This is the wheel body of a toy robot: it carries a rubber tyre and takes its drive from a cross axle, 4.78 mm over arms 1.86 mm thick. Datum is the end of the drive gear's boss, which the hub butts against; the axle ends 7.2 mm out from there. Within 4 mm of the axis there is room to 7.8 mm out. Further from the axis it ends at 7.0 mm, and a pinion with its shaft reaches 0.1 mm past the datum.

The tyre is 5 mm wide overall. Its inner bead is 3.0 mm wide with a 31.2 mm bore, meant to stretch by 0.8 mm. Four notches in it, 2.4 mm wide, reach out to 17.1 mm radius. Above the bead the tyre starts at 17.3 mm radius.

Each wheel carries 2 N, takes 4 N sideways, and sees 0.166 N m if it is held while the motor runs. 100,000 a year, for indoor use.

Rubber stretched on a smooth rim would creep under 0.166 N m, so the rim drives the tyre by shape. Four keys, 2.4 mm wide and 1.0 mm high, stand in its notches. The torque puts 0.166 / 0.0165 = 10 N on them, under 1 MPa.

The bed is 32.0 mm across and 3.0 mm wide. Flanges 34.4 mm across and 1.0 mm thick hold the bead sideways.

The boss is 7.2 mm long, so it fills the axle from the gear to its end. Its cross hole is 0.06 mm tight, and that grip alone has to hold the 4 N sideways, which is to be tested. The disc is centred on the boss and 5 mm wide, which puts it 1.1 to 6.1 mm from the datum, clear of the pinion and the outer neighbour.

ABS, injection moulded, is stiff enough for these loads. The rim is 1.5 mm thick and the web 1.6 mm, close to even for cooling, with six 6.6 mm windows. Two side cores form the bed and keys between the flanges.

The model, in build123d:

```python
"""Wheel hub. The origin is the middle of the boss, and z points out along the axle; the datum, the end of the gear's boss, is at z = -3.6."""

import math
from functools import cache
from build123d import *

LEAD_IN = 0.3
CROSS_D, CROSS_ARM = 4.72, 1.8  # the cross hole grips an axle 0.06 tight
HUB_D = 7.4
WEB_T = 1.6
TYRE_W = 5.0
BED_D, FLANGE_D, FLANGE_T, BED_BORE = 32.0, 34.4, 1.0, 29.0
WINDOW_D, WINDOW_CIRCLE = 6.6, 19.0
WHEEL_BOSS_L = 7.2
KEYS, KEY_W, KEY_H = 4, 2.4, 1.0  # the keys on the bed drive the tyre
CUT = Mode.SUBTRACT


@cache
def cross(across=CROSS_D, arm=CROSS_ARM):
    with BuildSketch() as s:
        Rectangle(across + 1, arm)
        Rectangle(arm, across + 1)
        Circle(across / 2, mode=Mode.INTERSECT)
    return s.sketch


@cache
def cross_hole(length):
    """The hole that grips an axle, along z about its middle, with a lead-in at each end."""
    with BuildPart() as p:
        with BuildSketch(Plane.XY.offset(length / 2)):
            add(cross(CROSS_D + 2 * LEAD_IN, CROSS_ARM + 2 * LEAD_IN))
        with BuildSketch(Plane.XY.offset(length / 2 - LEAD_IN)):
            add(cross())
        loft()
        mirror(about=Plane.XY)
        extrude(cross(), length / 2 - LEAD_IN, both=True)
    return p.part


lean = (TYRE_W - WEB_T) / 2 * math.tan(math.radians(2))
with BuildPart() as p:
    with BuildSketch(Plane.XZ):
        Polygon((0, 0), (BED_D / 2, 0), (BED_D / 2, TYRE_W / 2 - FLANGE_T), (FLANGE_D / 2, TYRE_W / 2 - FLANGE_T), (FLANGE_D / 2, TYRE_W / 2), (BED_BORE / 2 + lean, TYRE_W / 2),
                (BED_BORE / 2, WEB_T / 2), (HUB_D / 2 + lean, WEB_T / 2), (HUB_D / 2, WHEEL_BOSS_L / 2), (0, WHEEL_BOSS_L / 2), align=None)
        mirror(about=Plane.XZ)
    revolve(axis=Axis.Z)
    with PolarLocations(BED_D / 2, KEYS):
        Box(2 * KEY_H, KEY_W, TYRE_W - 2 * FLANGE_T)
    with PolarLocations(WINDOW_CIRCLE / 2, 6):
        Cylinder(WINDOW_D / 2, TYRE_W, mode=CUT)
    add(cross_hole(WHEEL_BOSS_L), mode=CUT)

result = p.part
```
